The sealing glass of a vacuum oven's door, 450 × 390 × 15 mm, is held along its upper and lower edges and floats on four sprung rods. One carrier serves each edge. Datum: the middle of the lining's floor, on the glass's face toward the chamber; at the top, the glass ends 3 mm short of it.

- A silicone lining, 410 mm long, wraps the edge and reaches 11 mm inward over both faces. Its floor is 1.5 mm thick; over the faces it is 1.95 mm thick, and is clamped to 1.5 mm.
- Rods: 8 mm guides, 14.5 mm outward and 380 mm apart. A spring on each pushes toward the chamber with up to 63 N.
- A flat strip, 1.5 mm thick, closes the lining on the chamber's side. It reaches 27.5 mm outward and has holes for four M4 screws, 100 mm apart in line with the rods. The screws enter from the chamber's side.
- Toward the door, 20 mm is free.
- The glass must slide freely and be replaceable.
- Warm; wiped with alcohol.
- 2,000 a year.

The glass must be gripped and also hung on rods beside its edge. A Z section does both. One flange laps 11 mm over the lining on the door's side, the web passes the edge, and the other flange reaches out 27.5 mm to the rods. That outer flange ends level with the lining's face once this is squeezed, so a plain flat strip can close the clamp. Carrier and strip leave 18 mm for 15 mm of glass and 3.9 mm of silicone: they squeeze it by 0.9 mm, and still by 0.4 mm on a pane 0.5 mm too thin.

Rods and their holes never match exactly in pitch. One end therefore has a round 8.5 mm hole, the other a slot 10.5 mm long. Four 5.4 mm holes take pressed-in M4 nuts, which leaves only screws to handle beside the glass. The nuts must be of hardened stainless steel: ordinary steel ones are too soft to clinch into 304.

A spring bends the outer flange over 11.5 mm. Even if only 25 mm of its length helped, 1.5 mm sheet would see 63 × 11.5 / (25 × 1.5² / 6) = 77 MPa.

The carrier is laser cut and folded from stainless 304, 410 mm long. Paint would soon wear through where the holes slide on the rods.

The part in build123d (millimetres):

```python
"""Glass carrier."""

from build123d import *

CLINCH = {3: (6.3, 4.2, 1.5), 4: (7.9, 5.4, 2), 6: (11, 8.7, 4)}  # body, hole in the sheet, height
GLASS_H = 390
GLASS_T = 15
LINER_T = 1.5
LINER_LAP = 11
CARRIER_T = 1.5
CARRIER_L = 410
CARRIER_REACH = 27.5
GLASS_ROOM = 3  # over the pane: the upper carrier is set to the rods before it is clamped, whatever the pane's height
CARRIER_SCREWS, CARRIER_SCREW_PITCH = 4, 100
ROD_PITCH = (380, 422)
ROD_HOLE = 8.5
ROD_SLOT = 10.5
ROD_EDGE = (ROD_PITCH[1] - GLASS_H - GLASS_ROOM) / 2  # from a liner's floor to the rods
CUT = Mode.SUBTRACT


def folded(points, t, r=None):
    """The section of a sheet folded along these corners of its middle plane; inside radius r, or one thickness."""
    with BuildSketch() as section:
        with BuildLine():
            FilletPolyline(*points, radius=(r or t) + t / 2)
        trace(line_width=t)
    return section.sketch


def carrier_holes(screw_hole):
    with BuildSketch() as holes, Locations((0, ROD_EDGE)):
        with Locations((-ROD_PITCH[0] / 2, 0)):
            Circle(ROD_HOLE / 2)
        with Locations((ROD_PITCH[0] / 2, 0)):
            SlotOverall(ROD_SLOT, ROD_HOLE)  # takes up the rods' pitch
        with GridLocations(CARRIER_SCREW_PITCH, 0, CARRIER_SCREWS, 1):
            Circle(screw_hole / 2)
    return holes.sketch


web, front = LINER_T + CARRIER_T / 2, -GLASS_T - LINER_T - CARRIER_T / 2
with BuildPart() as carrier:
    extrude(Plane.YZ * folded([(-LINER_LAP, front), (web, front), (web, CARRIER_T / 2), (CARRIER_REACH, CARRIER_T / 2)], CARRIER_T), CARRIER_L / 2, both=True)
    extrude(carrier_holes(CLINCH[4][1]), CARRIER_T, mode=CUT)

result = carrier.part
```
